This shaft carries the driven bevel gear of a right-angle reducer and leaves the housing on both sides. Positions run along it from the point where the input axis crosses.

- Bevel gear: bore Ø41, from +37 to +63 mm, with two opposite keys 12 x 6 x 32 (3.9 mm deep, from +30 to +62 mm). Its hub rests on the far bearing.
- Taper bearings: bore 40 mm, inner rings from 63 to 82 mm on each side, pushed inward by their cups.
- Lip seals for a 40 mm shaft, from 86 to 93 mm on each side. Bearings must slide past the seal tracks.
- Customer's ends: Ø32, from 97 to 147 mm, key 10 x 8 x 45 (5 mm deep), M12 thread.
- The input pinion's end washer stands 29 mm from this axis.
- 400 N·m, reversing, possibly all through one end, plus 2.5 kN sideways at 122 mm.
- 30 rpm, in grease; 600 a year.

The weakest place is a customer keyway. The 27 mm core left under it sees 16 × 400,000 / (π × 27³) = 103 MPa of shear, so tempered 42CrMo4 has ample margin. The shaft is turned from bar, its keyways are milled and its seats are ground between centres. Plain M12 holes would leave the centres only the edge of the thread to run on, so each hole has the 60° cone of a DIN 332 D centre, Ø18.1 at its mouth, cut before the shaft is ground. A Ø13 recess, 9.5 mm deep, keeps the cone clear of the thread, of which 18.5 mm remain.

A Ø47 collar runs from -63 to +37 mm. One end stops the near bearing with a 3.5 mm step, and the other stops the gear with a 3 mm one. It clears the pinion's washer by 5.5 mm.

The gear seat is Ø41.04 and the bearing seats Ø40.02, for press fits. The seal tracks drop to Ø39.85, so the bearings pass over them freely, and they are hardened against lip wear. A 25° cone, 3.5 mm long, lifts each seal lip onto its track. Relief grooves 2 mm wide let the grinding wheel run out at the near bearing's shoulder and at both Ø32 ends. The keyways are 0.02 mm under size, but stock keys to h9 may be up to 0.043 mm under, so the keys are picked to sit tight, without play when the torque reverses.

The part in CadQuery (millimetres):

```python
"""Output shaft."""

from math import cos, radians, sin, tan
import cadquery as cq

lead_in = 0.5
edge_break = 0.3
lip_angle = 25
output_lead = 3.5
cone_grip = 0.02
gear_grip = 0.04
key_grip = 0.02
relief_w, relief_depth = 2, 0.3
drill_point = 140
bearing_bore = 40
seal_bore = 40
output_key_w, output_key_l, output_key_seat = 10, 45, 5  # DIN 6885 A
wheel_key_w, wheel_key_l, wheel_key_seat = 12, 32, 3.9  # DIN 6885-3 A, low to leave a rim under the teeth
gear_keys = (0, 180)
cone_y = 63
shaft_end_d, shaft_step_d = 32, seal_bore
track_d = shaft_step_d - 0.15  # the seals' hardened tracks, at the low end of h11: the cones pass over them freely
track_y, track_ramp = 84, 1.5
shaft_step_y, shaft_end_l, key_inset = 97, 50, 2.5
shaft_tip_y = shaft_step_y + shaft_end_l
shaft_hole = (12, 28), (10.2, 33)  # M12, with the cone and recess of a DIN 332 D centre
centre_d, centre_recess = 18.1, (13, 9.5)  # the cone's mouth; the recess keeps the cone clear of the thread
shaft_mid_d, wheel_lead = 47, 1.5
bevel_front = 37
wheel_bore, wheel_end = 41, cone_y  # its hub bears on the far cone


def lip_entry(d, lead):
    """The small end of the cone that leads a seal's lip up to the diameter d."""
    return d - 2 * lead * tan(radians(lip_angle))


def polar(r, angle):
    return r * cos(radians(angle)), r * sin(radians(angle))


journal_d = bearing_bore + cone_grip
wheel_seat_d = wheel_bore + gear_grip
shaft_end = [(journal_d, cone_y), (journal_d, track_y - track_ramp), (track_d, track_y), (track_d, shaft_step_y - output_lead), (lip_entry(track_d, output_lead), shaft_step_y),
             (shaft_end_d, shaft_step_y), (shaft_end_d, shaft_tip_y)]
shaft_middle = [(shaft_mid_d, -cone_y), (shaft_mid_d, bevel_front), (wheel_seat_d, bevel_front), (wheel_seat_d, wheel_end - wheel_lead)]
shaft_outside = [(d, -y) for d, y in shaft_end[::-1]] + shaft_middle + shaft_end
shaft_reliefs = [(journal_d, -cone_y - relief_w), (shaft_end_d, -shaft_step_y - relief_w), (shaft_end_d, shaft_step_y)]
output_key_y = shaft_tip_y - key_inset - output_key_l / 2
wheel_key_y = wheel_end - 2 * lead_in - wheel_key_l / 2


def turned(points):
    """A piece turned about the z axis from half its section, in (radius, z) points."""
    return cq.Workplane("XZ").polyline(points).close().revolve(360, (0, 0, 0), (0, 1, 0))


def band(bore, d, z, width):
    """A plain ring or groove."""
    return cq.Workplane("XY", origin=(0, 0, z)).circle(d / 2).circle(bore / 2).extrude(width)


def point_depth(d):
    return d / 2 / tan(radians(drill_point / 2))


def drilled(*steps):
    """A hole that runs down from z = 0 through (diameter, depth) steps and ends in the drill's point."""
    wall, top = [], 0
    for d, depth in steps:
        wall += [(d / 2, -top), (d / 2, -depth)]
        top = depth
    return turned([(0, 0), *wall, (0, -top - point_depth(d))])


def centre_cone(d):
    """A 60 degree cone that narrows from the diameter d at z = 0, for the centres of the grinding machine."""
    return turned([(0, 0), (d / 2, 0), (0, -d / 2 / tan(radians(30)))])


def keyway(width, length, seat, shaft_d, z, angle=0):
    """The cutter for a round-ended keyway in a shaft, so many degrees from +x."""
    floor = cq.Plane(origin=(*polar(shaft_d / 2 - seat, angle), z), xDir=(0, 0, 1), normal=(*polar(1, angle), 0))
    return cq.Workplane(floor).slot2D(length, width - key_grip).extrude(shaft_d / 2)


part = (
    turned([(0, -shaft_tip_y)] + [(d / 2, z) for d, z in shaft_outside] + [(0, shaft_tip_y)])
    .faces("<Z or >Z").edges().chamfer(lead_in)
    .edges(cq.selectors.RadiusNthSelector(-1)).chamfer(edge_break)
)
for d, z in shaft_reliefs:
    part = part.cut(band(d - 2 * relief_depth, d + 1, z, relief_w))
for angle in gear_keys:
    part = part.cut(keyway(wheel_key_w, wheel_key_l, wheel_key_seat, wheel_bore, wheel_key_y, angle))
for way in (1, -1):
    part = part.cut(keyway(output_key_w, output_key_l, output_key_seat, shaft_end_d, way * output_key_y))
for hole in (drilled(*shaft_hole), drilled(centre_recess), centre_cone(centre_d)):
    hole = hole.translate((0, 0, shaft_tip_y))
    part = part.cut(hole).cut(hole.mirror("XY"))

result = part
```
